Design a reusable dust cap for the flange of a vacuum component, to keep its sealing face and open port clean in storage and shipment. The flange is 95 mm across and 12 mm thick, with 0.5 mm chamfers on its outer edges; its rim has a half-round groove of 1.5 mm radius, centred 5 mm behind the sealing face, with edges broken 0.2 mm. The cap must cover the whole rim, stay on when handled, and come off without tools in a gloved hand; it is removed before the flange is baked, and 3,000 are needed a year.

Soft LDPE can stretch over the rim and peel off again, and at 3,000 a year moulding gives the snap feature without any further work.

The skirt is 13.8 mm deep inside, so it covers the 12 mm rim. Its bore is 95.3 mm at the closed end and widens with 0.6° of draft. A shallow bead, 94.4 mm across, holds the cap: it stretches 0.6 mm, or 0.6%, to pass the rim.

The bead's centre lies 4 mm from the inner floor, 1 mm short of the groove's centre. It therefore presses about 0.15 mm on the groove's front edge and draws the floor against the sealing face.

The wall is 1.2 mm everywhere but at the bead. Corner radii of 0.6 mm inside and 1.8 mm outside keep it even round the bend. The bead strips off the mould core with about 1% stretch, so the mould needs no moving slides.

The part in FreeCAD (millimetres):

```python
"""Cap. Closed end on z = 0, open toward +z."""

import FreeCAD as App
import Part
from FreeCAD import Vector
from math import radians, sin, sqrt, tan

FLANGE_D = 95
RING_AT = 5
CAP_H, CAP_WALL, CAP_R, DRAFT = 15, 1.2, 0.6, 0.6
CAP_BORE = FLANGE_D + 0.3
BEAD_D, BEAD_W = FLANGE_D - 0.6, 2.4  # snaps into the flange's rim groove
BEAD_AT = CAP_WALL + RING_AT - 1  # presses on the groove's front edge and draws the cap home


def arc(centre, start, end):
    """The short arc about centre from start to end."""
    middle = centre + (start + end - centre * 2).normalize() * (start - centre).Length
    return Part.Arc(start, middle, end)


def corner_fillet(before, corner, after, radius):
    """Centre, start and end of the arc that rounds the corner between two straight lines."""
    a, b = (before - corner).normalize(), (after - corner).normalize()
    half = a.getAngle(b) / 2
    centre = corner + (a + b).normalize() * (radius / sin(half))
    reach = radius / tan(half)
    return centre, corner + a * reach, corner + b * reach


root, slope = CAP_BORE / 2, tan(radians(DRAFT))
below, above, mouth = (Vector(root + (z - CAP_WALL) * slope, 0, z)
                       for z in (BEAD_AT - BEAD_W / 2, BEAD_AT + BEAD_W / 2, CAP_H))
tip = Vector(BEAD_D / 2, 0, BEAD_AT)
floor = Vector(0, 0, CAP_WALL)
bottom = Vector(0, 0, 0)
rim = Vector(root + CAP_WALL + CAP_H * slope, 0, CAP_H)

# fillets between the bead and the drafted wall
bead = Part.Circle(above, tip, below)
up = (mouth - below).normalize()
inward = Vector(-up.z, 0, up.x)
depth = (below - bead.Center).dot(inward)  # from the bead's centre to the wall's face
along = sqrt((bead.Radius + CAP_R) ** 2 - (depth + CAP_R) ** 2)


def bead_fillet(side):
    """Centre of the fillet, its end on the wall and its end on the bead; side is 1 above, -1 below."""
    centre = bead.Center + inward * (depth + CAP_R) + up * (side * along)
    on_wall = centre - inward * CAP_R
    on_bead = bead.Center + (centre - bead.Center).normalize() * bead.Radius
    return centre, on_wall, on_bead


upper, upper_wall, upper_bead = bead_fillet(1)
lower, lower_wall, lower_bead = bead_fillet(-1)

inner, inner_wall, inner_floor = corner_fillet(below, Vector(root, 0, CAP_WALL), floor, CAP_R)
outer, outer_bottom, outer_wall = corner_fillet(bottom, Vector(root + CAP_WALL, 0, 0), rim, CAP_R + CAP_WALL)

section = [
    arc(inner, inner_wall, inner_floor),
    Part.LineSegment(inner_floor, floor),
    Part.LineSegment(floor, bottom),
    Part.LineSegment(bottom, outer_bottom),
    arc(outer, outer_bottom, outer_wall),
    Part.LineSegment(outer_wall, rim),
    Part.LineSegment(rim, mouth),
    Part.LineSegment(mouth, upper_wall),
    arc(upper, upper_wall, upper_bead),
    Part.Arc(upper_bead, tip, lower_bead),
    arc(lower, lower_bead, lower_wall),
    Part.LineSegment(lower_wall, inner_wall),
]
face = Part.Face(Part.Wire([piece.toShape() for piece in section]))
cap = face.revolve(Vector(0, 0, 0), Vector(0, 0, 1), 360)

result = cap
Part.show(result)
```
